- Core of a torque limiter: passes 800 Nm from a shaft bush to twenty loose balls. z starts at the pulley end.
- A 60 mm shaft runs through. The bush's 1:10 cone has its 64 mm tip at z = 41.5; six M10 × 30 screws on an 84 circle pull it in, heads bearing at z = 97.5.
- Bearing balls, 6 mm, run on the hub at 45°: 79 circle, z = 37.7.
- Race ring, bore 72, z = 7.5 to 17.3, behind a 0.5 shim and DIN 471 circlip 72 × 2.5; thrust 10.4 kN.
- Drive balls, 8 mm, 113 circle, centres z = 42.35 to 44.35, at 0, 31, 44, 56, 78, 91, 118, 131, 144, 156, 187, 200, 225, 247, 259, 274, 287, 308, 325, 343°.
- Their carrier fits between faces at z = 40.5 and 45.96, inside 126.6.
- Sliding ring, bore 107.2, and springs, bore 107.5, reach z = 62.5. An M105 × 3 nut starts there and must stop 0.9 tighter. The torque scale on its outer end is read against a mark on the hub.
- 400 yearly.

The twenty ball holes must stay true, which argues against a quench. I turn the hub from 42CrMo4 bar at 30 HRC, ream the holes, then nitride the surfaces that balls and rings touch.

The collar is 126 mm across and 4.8 mm thick. It clears both neighbouring faces, and each ball's centre stays inside its hole at both ends of travel. The 8.03 mm holes leave 2.5 mm of wall outside them. Behind the collar a neck drops to 102 mm: a lifted ball reaches in to 105 mm and would otherwise strike the 107 mm barrel. The neck also lets the reamer run out.

The barrel guides the ring and springs, and ends at z = 61.6 to stop the nut. A 5 mm relief follows, then the thread.

The journal is 72.02 mm, a light press in the race ring, with a 71.9 mm lead ahead of the circlip groove. The screw holes are tapped 16.5 mm deep for 12 mm of screw.

The model, in build123d:

```python
"""Hub."""

from math import cos, radians, tan
from build123d import *

BREAK, FINE_BREAK = 0.5, 0.3  # chamfers of turned edges
M10 = 10
M10_CORE = 8.5
BALL_D, BALL_CIRCLE, STROKE = 8, 113, 2
BALL_ANGLES = (0, 31, 44, 56, 78, 91, 118, 131, 144, 156, 187, 200, 225, 247, 259, 274, 287, 308, 325, 343)
CAGE_HOLE_D = 8.03
RUNWAY_DEPTH = 0.15
COVE_R = 4.6
COVE_ANGLE = 12
ROW_BALL_D = 6
ROW_CIRCLE = 79
RACE_R = 3.2
RACE_SPAN = RACE_R - (RACE_R - ROW_BALL_D / 2) * cos(radians(45))  # from a ball's centre to a raceway's walls
INNER_RACE_D = ROW_CIRCLE - 2 * RACE_SPAN
SHIM_T = 0.5
CLIP_T, GROOVE_D, GROOVE_W = 2.5, 69, 2.65
PILOT_W = 9
FLANGE_W = 20
STEP_W = 4
FLANGE_L = PILOT_W + FLANGE_W + STEP_W
END_D, HUB_L = 72, 79.5
JOURNAL_D, JOURNAL_L, RAMP = END_D + 0.02, 24, 2  # m5, a press fit in the race ring, whose load turns
LEAD_D = END_D - 0.1  # ahead of the circlip, where the race ring slides on freely
HUB_BORE, COLLAR_D, COLLAR_W, COLLAR_GAP = 61, 126, 4.8, 0.3
NECK_D, NECK_W = 102, 2  # room behind the collar for the lifted balls
BARREL_D = 107  # guides switch ring and springs; its end is the nut's stop
THREAD_D, PITCH = 105, 3  # ISO M105 x 3, 6H/6g, assembled with MoS2 paste
UNDERCUT_D, UNDERCUT_W, UNDERCUT_R = 100.6, 5, NECK_W / 2
CLAMP_CIRCLE, CLAMP_SCREWS, CLAMP_START = 84, 6, 30
CLAMP_TAP = 16.5
CLAMP_DRILL = 20
SKIRT_GAP = 1
RING_BORE = BARREL_D + 0.2
WEB_W = 6
BALL_H = BALL_D / 2 - STROKE - RUNWAY_DEPTH  # of a seated ball's centre over the face at z = 40.5
TRACK = STEP_W - SKIRT_GAP + BALL_H + COVE_R - (COVE_R - BALL_D / 2) * cos(radians(COVE_ANGLE))  # depth of the balls' track in the sliding ring
SPRING_D, SPRING_BORE, SPRING_T, SPRINGS = 145, 107.5, 1.6, 4
DISH = 1 / 5  # slope of the cones on ring and nut: the springs bear on their edges, and can go 3.7 past flat
STOP_TURN = 108  # here the nut meets the barrel's end, and the switch ring can still lift 2.8
INDEX_W, INDEX_DEPTH, INDEX_R = 1.5, 2, 48  # notch in the edge of the hub's end, against which the scale is read
BUSH_GAP = 8
CONE_L, CONE_TIP_D, TAPER, TAPER_DEPTH = 46, 64, 1 / 10, 41
WEDGE = 0.04  # interference of the self-locking cone, as the screws draw it in
CLIP_Z = 4.5  # DIN 471's edge margin; the circlip bears on this wall of its groove
FLANGE_Z = CLIP_Z + CLIP_T + SHIM_T  # the race ring starts here
SEAT_Z = FLANGE_Z + FLANGE_L
RING_Z = SEAT_Z - STEP_W + SKIRT_GAP
COLLAR_Z = SEAT_Z + COLLAR_GAP
BARREL_Z = COLLAR_Z + COLLAR_W
SPRING_Z = RING_Z + TRACK + WEB_W + DISH * (SPRING_D - RING_BORE) / 2
NUT_Z = SPRING_Z + SPRINGS * SPRING_T - DISH * (SPRING_BORE - BARREL_D) / 2
STOP_Z = NUT_Z - PITCH * STOP_TURN / 360
THREAD_Z = STOP_Z + UNDERCUT_W
BUSH_Z = HUB_L + BUSH_GAP - CONE_L
TAPER_Z = HUB_L - TAPER_DEPTH
THROAT_D, MOUTH_D = (CONE_TIP_D - WEDGE + TAPER * (z - BUSH_Z) for z in (TAPER_Z, HUB_L))  # the hub's taper bore


def half_section(*corners):
    """A turned piece's half section, from corners given as (diameter, z)."""
    Polygon(*[(d / 2, z) for d, z in corners], align=None)


def circles(piece, *corners):
    """The edges of a turned piece at corners given as (diameter, z)."""
    return [edge for edge in piece.edges().filter_by(GeomType.CIRCLE) for d, z in corners
            if abs(2 * edge.radius - d) + abs(edge.arc_center.Z - z) < 1e-3]


def around(radius, angles, z=0):
    """Places on a circle about Z, each with its x pointing outward."""
    return [Rot(0, 0, angle) * Pos(radius, 0, z) for angle in angles]


def evenly(count, start=0):
    return [start + 360 * k / count for k in range(count)]


def blind_m10(tap, drill):
    """What a 140 degree drill and an M10 tap take out, from z = 0 down."""
    with BuildPart() as hole:
        with BuildSketch(Plane.XZ):
            half_section((0, 0), (M10, 0), (M10, -tap), (M10_CORE, -tap - 1), (M10_CORE, -drill), (0, -drill - M10_CORE / 2 / tan(radians(70))))
        revolve(axis=Axis.Z)
    return hole.part


screw_hole = blind_m10(CLAMP_TAP, CLAMP_DRILL)
with BuildPart() as hub:
    with BuildSketch(Plane.XZ):
        half_section((HUB_BORE, 0), (LEAD_D, 0), (LEAD_D, CLIP_Z), (GROOVE_D, CLIP_Z), (GROOVE_D, CLIP_Z + GROOVE_W),
                     (JOURNAL_D, CLIP_Z + GROOVE_W), (JOURNAL_D, JOURNAL_L), (INNER_RACE_D, JOURNAL_L + RAMP),
                     (INNER_RACE_D, COLLAR_Z), (COLLAR_D, COLLAR_Z), (COLLAR_D, BARREL_Z), (BARREL_D, BARREL_Z),
                     (BARREL_D, STOP_Z), (UNDERCUT_D, STOP_Z), (UNDERCUT_D, THREAD_Z), (THREAD_D, THREAD_Z),
                     (THREAD_D, HUB_L), (MOUTH_D, HUB_L), (THROAT_D, TAPER_Z), (HUB_BORE, TAPER_Z - RAMP))
        with Locations((NECK_D / 2, BARREL_Z)):
            SlotOverall(COLLAR_D, NECK_W, align=Align.MIN, mode=Mode.SUBTRACT)
    revolve(axis=Axis.Z)
    fillet(circles(hub, (INNER_RACE_D, COLLAR_Z)), RACE_R)
    fillet(circles(hub, (UNDERCUT_D, STOP_Z), (UNDERCUT_D, THREAD_Z)), UNDERCUT_R)
    chamfer(circles(hub, (HUB_BORE, 0), (LEAD_D, 0), (COLLAR_D, COLLAR_Z), (COLLAR_D, BARREL_Z), (MOUTH_D, HUB_L)), BREAK)
    chamfer(circles(hub, (BARREL_D, STOP_Z)), FINE_BREAK)
    chamfer(circles(hub, (THREAD_D, HUB_L)), (THREAD_D - UNDERCUT_D) / 2)
    with BuildSketch(Plane.XY.offset(COLLAR_Z)):
        with Locations(*around(BALL_CIRCLE / 2, BALL_ANGLES)):
            Circle(CAGE_HOLE_D / 2)
    extrude(amount=COLLAR_W + NECK_W / 2, mode=Mode.SUBTRACT)
    with Locations(*around(CLAMP_CIRCLE / 2, evenly(CLAMP_SCREWS, CLAMP_START), HUB_L)):
        add(screw_hole, mode=Mode.SUBTRACT)
    with BuildSketch(Plane.XY.offset(HUB_L)):
        SlotCenterPoint((THREAD_D / 2, 0), (INDEX_R, 0), INDEX_W)
    extrude(amount=-INDEX_DEPTH, mode=Mode.SUBTRACT)

result = hub.part
```
